Between a robot's tool shaft and its vacuum gripper there has to be a link piece. The origin is the shaft's axis on the upper face.

Above: a flange of 95 mm with a 50 mm spigot, 5.5 high, six M8 screws on an 80 circle that reach 12 mm in, and an 8 mm pin at radius 40, -30°, 8 mm deep.

Below, at z = -20: two aluminium beams side by side, together 298 mm along x and 314 along y. Their upper T-slots run along y at x = ±29 and ±121, and take M5 nuts. The M5 x 20 screws come from above.

The gripper lifts a 20 kg carton whose middle hangs 255 mm below the beams' tops. The arm can turn it on its side, which puts 50 N m on this piece. Every gram is at the end of the robot's reach. We need 200 a year.

Weight at full reach decides this one, so it starts as 20 mm 6061-T6 plate, and the mill takes out what carries nothing. The 20 mm is needed only at the middle, where the M8 threads are 14 mm deep.

There a 50 mm recess, 6 deep, centres the flange, and a pin hole sets the angle. Eight M5 screws at y = ±46 hold the beams, two in each slot. Their heads sink 7 mm.

The outline is 298 x 118 mm, flush with the beams, and the plate weighs 1.25 kg. Another 79 mm on each side would hold nothing, and even with longer slots and four more pockets would add 0.3 kg. Four slots of 18 mm go right through, and end at x = ±137. Four pockets, 17 mm deep, leave a 3 mm floor.

At the weakest section 34 mm of full height remains: 34 x 20² / 6 = 2,270 mm³. Half of the 50 N m gives 11 MPa there, so the lightening is safe. All edges of the outline get 0.5 mm chamfers.

The part in build123d (millimetres):

```python
"""Adapter plate. Its underside lies on z = 0, and its upper face, the brief's datum, on z = 20."""

import math
from build123d import *

EDGE_BREAK = 0.5  # on the plate's edges
PITCH = {3: 0.5, 4: 0.7, 5: 0.8, 6: 1, 8: 1.25, 10: 1.5, 12: 1.75, 14: 2}
CLEARANCE = {3: 3.4, 4: 4.5, 5: 5.5, 6: 6.6, 8: 9, 10: 11, 14: 15.5}
COUNTERBORE = {3: 6.5, 4: 8, 5: 9.5, 6: 11, 8: 14, 10: 18}
TOOL_PCD = 80
TOOL_SCREWS = 6
TOOL_SCREW = (8, 20)
TOOL_PILOT = (50, 6)
TOOL_PIN = (8, 16)
TOOL_PIN_ANGLE = 30  # midway between two screws
ADAPTER, ADAPTER_ROUND, ADAPTER_SLOT, ADAPTER_SLOT_Y, ADAPTER_SLOT_X = (298, 118, 20), 6, 18, 18, (60, 137)  # flush with the beams along x
ADAPTER_SCREW, ADAPTER_SCREW_Y, ADAPTER_WEB, ADAPTER_THREAD = (5, 20), 46, 13, 14
ADAPTER_POCKETS, ADAPTER_POCKET_Y, ADAPTER_POCKET = ((40, 110),), 43, (24, 17, 7)  # in the top: along x; width, depth, corner
PROFILE, PROFILE_GAP = (148, 314, 52), 2
T_SLOT_X = 46
DOWN = (Align.CENTER, Align.CENTER, Align.MAX)


def polar(r, angle, z=0):
    return r * math.cos(math.radians(angle)), r * math.sin(math.radians(angle)), z


def circle_of(pcd, count, start=0, z=0):
    return [polar(pcd / 2, start + 360 * k / count, z) for k in range(count)]


def grid_of(wide, long, z=0):
    return [(x * wide / 2, y * long / 2, z) for x, y in ((1, 1), (-1, 1), (-1, -1), (1, -1))]


def drill(d, depth):
    Cylinder(d / 2, depth, align=DOWN, mode=Mode.SUBTRACT)


def tap(m, depth):
    """A blind thread, drilled three pitches deeper."""
    drill(m, depth)
    drill(m - PITCH[m], depth + 3 * PITCH[m])


def counterbore(m, sunk, through):
    drill(COUNTERBORE[m], sunk)
    drill(CLEARANCE[m], through)


def break_mouth(d):
    Cone(d / 2, d / 2 + EDGE_BREAK, EDGE_BREAK, align=DOWN, mode=Mode.SUBTRACT)


def tool_screw_spots(z=0):
    return circle_of(TOOL_PCD, TOOL_SCREWS, 0, z)


PROFILE_X = (PROFILE[0] + PROFILE_GAP) / 2


def adapter_screw_spots(z=0):
    return [spot for x in (PROFILE_X - T_SLOT_X, PROFILE_X + T_SLOT_X) for spot in grid_of(2 * x, 2 * ADAPTER_SCREW_Y, z)]


def adapter_slots():
    """Middle of each lightening slot, and their length over all."""
    return [spot[:2] for spot in grid_of(sum(ADAPTER_SLOT_X), 2 * ADAPTER_SLOT_Y)], ADAPTER_SLOT_X[1] - ADAPTER_SLOT_X[0]


def adapter_pockets():
    """For each size of lightening pocket, the four middles and the length."""
    return [([spot[:2] for spot in grid_of(start + end, 2 * ADAPTER_POCKET_Y)], end - start) for start, end in ADAPTER_POCKETS]


top = ADAPTER[2]
with BuildPart() as part:
    with BuildSketch():
        RectangleRounded(*ADAPTER[:2], ADAPTER_ROUND)
        middles, long = adapter_slots()
        with Locations(*middles):
            SlotOverall(long, ADAPTER_SLOT, mode=Mode.SUBTRACT)
    extrude(amount=top)
    wide, deep, corner = ADAPTER_POCKET
    with BuildSketch(Plane.XY.offset(top)):
        for spots, length in adapter_pockets():
            with Locations(*spots):
                RectangleRounded(length, wide, corner)
    extrude(amount=-deep, mode=Mode.SUBTRACT)
    with Locations((0, 0, top)):
        drill(*TOOL_PILOT)
    (underside,), *_, (upper,) = part.faces().filter_by(Axis.Z).group_by(Axis.Z)
    chamfer([*underside.edges(), *upper.edges()], EDGE_BREAK)
    with Locations(*tool_screw_spots(top)):
        tap(TOOL_SCREW[0], ADAPTER_THREAD)
    with Locations(polar(TOOL_PCD / 2, -TOOL_PIN_ANGLE, top)):
        drill(TOOL_PIN[0], TOOL_PIN[1] / 2 + 0.5)
    with Locations(*adapter_screw_spots(top)):
        counterbore(ADAPTER_SCREW[0], top - ADAPTER_WEB, top)
        break_mouth(COUNTERBORE[ADAPTER_SCREW[0]])

result = part.part
```
